This is the last gear of a toy car's drive, and the only one fixed to the wheel axle. It passes on 0.108 N m when the motor stalls.

Along the axle, from the car's middle plane in mm: a free-running gear ends at 13.1, and a 5 mm collar on the axle has its inner face at 18.1. Between them the 3 mm axle carries a straight knurl, 3.35 over its crests, from 13.8 to 17.6. The gear goes on from the inner end and must stop square against the collar.

A 13-tooth pinion of module 0.5 and 20°, shifted by +0.3 module, drives it from a shaft 12 mm away. That pinion spans 12.7 to 16.2. Allow for 20,000 a year, greased, in dry rooms.

At 12 mm centres and module 0.5 the pair shares 48 teeth, so this gear has 35. Its profile is shifted by −0.3 module to match the pinion. The teeth are 3 mm wide and overlap the pinion by 2.9 mm.

It is moulded in acetal, which gives enough to be pressed over a knurl. The bore is 3.05 mm, so the 3.35 mm crests bite in by 0.15 mm a side. Stall torque puts 0.108 N m / 1.6 mm = 67 N round the knurl. Spread over about 38 mm², that is under 2 MPa.

A boss about 6 mm across lengthens the gear to 4.8 mm. It covers the whole knurl and meets the collar, which sets the gear's place. The inner face then stands 0.2 mm clear of the free gear. The boss end meets the knurl first, so the bore has its lead-in there.

CAD program (CadQuery, mm):

```python
"""Output gear. Z runs outward along the axle, toward the collar; z = 0 is the gear's inner face, 13.3 mm from the car's middle plane."""

from math import acos, cos, degrees, pi, radians, sin, sqrt, tan
import cadquery as cq

CASE_HALF = 21.5
COVER_FLOOR = 2
MODULE, PRESSURE_ANGLE, DEDENDUM, ROOT_FILLET, BACKLASH, SHIFT = 0.5, 20, 1.35, 0.15, 0.1, 0.3
WHEEL_TEETH = 35
TOOTH_FORMS = {  # profile shift and addendum in modules, and the backlash that comes off the tooth
    WHEEL_TEETH: (-SHIFT, 1.1, BACKLASH)}
GEAR_L = 6
GEAR_PLAY = 0.2
GEAR_START = 4
GEAR_STEP = (GEAR_L + GEAR_PLAY) / 2
COLLAR_T = 1.2
OUTPUT_START, OUTPUT_FACE, OUTPUT_BORE = GEAR_START + 3 * GEAR_STEP, 3, 3.05
OUTPUT_L = CASE_HALF - COVER_FLOOR - GEAR_PLAY - COLLAR_T - OUTPUT_START


def polar(r, angle):
    return r * cos(radians(angle)), r * sin(radians(angle))


def gear_outline(teeth):
    """Involute teeth with rounded roots, the first one on +X."""
    shift, addendum, thinning = TOOTH_FORMS[teeth]
    pitch_r = MODULE * teeth / 2
    base_r = pitch_r * cos(radians(PRESSURE_ANGLE))
    tip_r, root_r = pitch_r + (shift + addendum) * MODULE, pitch_r + (shift - DEDENDUM) * MODULE
    thickness = MODULE * (pi / 2 + 2 * shift * tan(radians(PRESSURE_ANGLE))) - thinning

    def involute(r):
        roll = acos(min(base_r / r, 1))
        return tan(roll) - roll

    def half_tooth(r):
        return degrees(thickness / 2 / pitch_r + involute(pitch_r) - involute(r))

    mid_r = (base_r + tip_r) / 2
    base, mid, tip = half_tooth(base_r), half_tooth(mid_r), half_tooth(tip_r)
    fillet_r = root_r + ROOT_FILLET
    foot = base + degrees(ROOT_FILLET / fillet_r)
    bend_r = fillet_r - ROOT_FILLET * sqrt(0.5)  # middle of the root fillet
    bend = foot - degrees(ROOT_FILLET * sqrt(0.5) / bend_r)

    outline = cq.Workplane("XY").moveTo(*polar(root_r, -foot))
    for k in range(teeth):
        a = 360 * k / teeth
        outline = (
            outline
            .threePointArc(polar(bend_r, a - bend), polar(fillet_r, a - base))
            .lineTo(*polar(base_r, a - base))
            .threePointArc(polar(mid_r, a - mid), polar(tip_r, a - tip))
            .threePointArc(polar(tip_r, a), polar(tip_r, a + tip))
            .threePointArc(polar(mid_r, a + mid), polar(base_r, a + base))
            .lineTo(*polar(fillet_r, a + base))
            .threePointArc(polar(bend_r, a + bend), polar(root_r, a + foot))
            .threePointArc(polar(root_r, a + 180 / teeth), polar(root_r, a + 360 / teeth - foot))
        )
    return outline.close()


result = (
    gear_outline(WHEEL_TEETH)
    .extrude(OUTPUT_FACE)
    .union(cq.Workplane(obj=cq.Solid.makeCone(3.1, 3, OUTPUT_L)))
    .faces(">Z")
    .workplane(origin=(0, 0, 0))
    .cskHole(OUTPUT_BORE, OUTPUT_BORE + 2 * 0.3, 90)
)
```
